At eleven pivots of a robot arm, a pair of taper roller bearings on a shaft whose end is 40 mm across has to be set so that it runs without play, by whatever fills the gap between the shaft's end and the part that an M12 screw draws against it. That gap is 0.3 mm by design but differs from pivot to pivot with the bearings' widths, the screw passes through it and clamps with up to 35 kN, and at some pivots it lies at the bottom of a 40 mm socket. Fitters choose the right piece at assembly and again after a bearing change, so with 300 robots a year 3,300 go in.

Grinding each shaft's end to suit its bearings would set the play too, but it would have to be done again with every new pair. A picked washer costs cents and can be changed on site.

It is a flat ring of DC01 shim steel, 0.3 mm thick as drawn and kept in graded thicknesses. The outside is 38 mm, so it drops into the 40 mm socket without catching at the wall. The hole is 13.5 mm, which clears the M12.

That leaves 991 mm² under the clamp: 35,000 / 991 = 35 MPa, too little to squeeze the steel thinner, so the setting lasts. Laser cutting needs no tool and takes any thickness from the same drawing. The rings have to come off the sheet without burrs, since a burr would count as thickness.

The part in OpenSCAD (millimetres):

```openscad
// End shim.

$fn = 180;

SHIM = 0.3; // nominal; the fitter picks the end shim that leaves each pair of taper bearings without play
JOURNAL = 40;
BORE = 13.5;
eps = 0.01;

module end_shim() {
    difference() {
        cylinder(h = SHIM, r = JOURNAL / 2 - 1);
        translate([0, 0, -eps])
            cylinder(h = SHIM + 2 * eps, d = BORE);
    }
}

end_shim();
```
